A link in a gripper's drive turns on this pin, which stands in a post on the crank. 600 are needed a year.

Datum: the pin's axis, with z = 0 at the top of the link's upper bearing.
- The link holds two ball bearings of 4 mm bore; their inner rings are 5.3 mm across, and the stack is 7.2 mm high
- Only the inner rings may be touched, and the balls must not be preloaded
- The post supports the lower inner ring and has a 4.00 mm hole from z = −7.2 to −16.6
- An M2.5 set screw enters the post from the side at z = −10.5
- The link must not lift off
- Side load up to 120 N at z = −3.6
- Above the link, another part comes within 5 mm of the axis
- The pin must come out again after the set screw has marked it

Side load bends the pin where it enters the post, and the section that matters is the groove for the set screw, 3.2 mm across. Even if the whole moment reached it, 120 × 5.6 mm over a section modulus of 3.2 mm³ gives 210 MPa. C45 carries that without hardening. The pin is turned from bar and blackened.

The shank is 3.99 mm, which slides through bearings and post. The groove is 2.6 mm wide, just more than the set screw. It holds the pin lengthwise without pulling it down on the bearings, and any burr stays below the shank, so the pin still draws out.

Under the 7 mm head, a step 5.2 mm across and 0.2 mm high touches only the inner ring. The head keeps the link on and clears the passing part by 1.5 mm. It is plain, because the pin is pushed in and needs no key.

The part in build123d (millimetres):

```python
"""Crank pin."""

from build123d import *

LEAD_IN = 0.3
LINK_Z = 56
LINK_T = 6
PIVOT_BEARING = (4, 8, 3)
PIVOT_FLANGE_T = 0.6
PIVOT_Z, PIVOT_H = LINK_Z - PIVOT_FLANGE_T, LINK_T + 2 * PIVOT_FLANGE_T
PIVOT_STEP_D, PIVOT_STEP_H, PIVOT_SHANK_D = 5.2, 0.2, PIVOT_BEARING[0] - 0.01  # steps bear on the inner rings only
PIVOT_HEAD_D, CRANK_PIN_HEAD_H, CRANK_PIN_END_L = 7, 4, 8
SET_SCREW_Z = 52.1
SET_GROOVE_D = 3.2
SET_GROOVE_W = 2.6


def level(z):
    return Plane.XY.offset(z)


def turned(profile):
    """The solid that (radius, z) points sweep about z."""
    with BuildPart() as part:
        with BuildSketch(Plane.XZ) as section:
            with BuildLine():
                Polyline(*profile, close=True)
            make_face()
        revolve(section.sketch, Axis.Z)
    return part.part


C = LEAD_IN


def pivot_head(height):
    """Head of a pivot pin, from its crown down to the shank; z = 0 bears on the inner ring."""
    top, r = PIVOT_STEP_H + height, PIVOT_HEAD_D / 2
    return [(r - C, top), (r, top - C), (r, PIVOT_STEP_H), (PIVOT_STEP_D / 2, PIVOT_STEP_H), (PIVOT_STEP_D / 2, 0), (PIVOT_SHANK_D / 2, 0)]


END_Z, SET_GROOVE_Z = -PIVOT_H - CRANK_PIN_END_L, SET_SCREW_Z - SET_GROOVE_W / 2 - PIVOT_Z - PIVOT_H
CRANK_PIN_OUTSIDE = pivot_head(CRANK_PIN_HEAD_H) + [(PIVOT_SHANK_D / 2, END_Z + C), (PIVOT_SHANK_D / 2 - C, END_Z)]

with BuildPart() as pin:
    add(turned([(0, CRANK_PIN_OUTSIDE[0][1]), *CRANK_PIN_OUTSIDE, (0, END_Z)]))
    with BuildSketch(level(SET_GROOVE_Z)):  # the set screw's burr stays below the shank
        Circle(PIVOT_HEAD_D / 2)
        Circle(SET_GROOVE_D / 2, mode=Mode.SUBTRACT)
    extrude(amount=SET_GROOVE_W, mode=Mode.SUBTRACT)

result = pin.part
```
